The bridge of a toy gantry rolls on smooth plastic rails and is steered by two more wheels against the rails' sides. Each wheel needs a soft running surface that pupils can take off and put back.

- Hub: 14 mm wide, 15.8 mm across at its ends and 16.0 mm toward the middle, where a bead 16.8 mm across and 2.6 mm wide runs round it.
- Running surface: 12 mm from the axle's centre.
- Load: up to 5 N a wheel, at up to 176 mm/s, over joints 0.2 mm wide in the rail.
- Racks drive the bridge, so the wheels pass on no drive.
- Needed: 30,000 a year.

A solid ring of TPE, 24 mm outside and 14 mm wide, is soft enough to pass the rail joints quietly. It can be injection moulded like the hard elements, and its scrap reused.

The bore is 15.92 mm, so it stretches slightly over the middle of the hub. A groove of 16.72 x 2.8 mm takes the bead and keeps the tyre from walking off sideways. To pass the bead the bore must stretch by 16.8 / 15.92, or 5.5 %, which a child's hands manage and the rubber recovers from. The same stretch lets the moulding come off the core that forms the groove.

Some 4 mm of rubber remains around the hub. Twenty shallow notches a side, 0.5 mm deep and set half a step apart from one side to the other, break up the tread. A plain band 3 mm wide stays in the middle and runs on the rail without a break.

The part in CadQuery (millimetres):

```python
"""Tyre."""

import cadquery as cq

CLUTCH = 0.04  # the bore and its groove are this much smaller in radius than the rim and its bead
RUNNING = 0.2
TYRE_D, TYRE_W, RIM_D = 24.0, 14.0, 16.0
BEAD_D, BEAD_W = 16.8, 2.6  # the rim's bead, which keeps the tyre on
SIDES = (-1, 1)

treads = 20
part = (
    cq.Workplane("XY")
    .circle(TYRE_D / 2)
    .extrude(TYRE_W / 2, both=True)
    .edges("%CIRCLE")
    .chamfer(0.8)
)
bore = cq.Workplane("XY").circle((RIM_D - 2 * CLUTCH) / 2).extrude(TYRE_W, both=True)
groove = cq.Workplane("XY").circle((BEAD_D - 2 * CLUTCH) / 2).extrude((BEAD_W + RUNNING) / 2, both=True)
part = part.cut(bore).cut(groove)
for s in SIDES:
    notches = (
        cq.Workplane("XY", origin=(0, 0, s * 1.5))
        .polarArray(TYRE_D / 2, s * 90 / treads, 360, treads)
        .rect(1, 0.8)
        .extrude(s * TYRE_W / 2)
    )
    part = part.cut(notches)

result = part
```
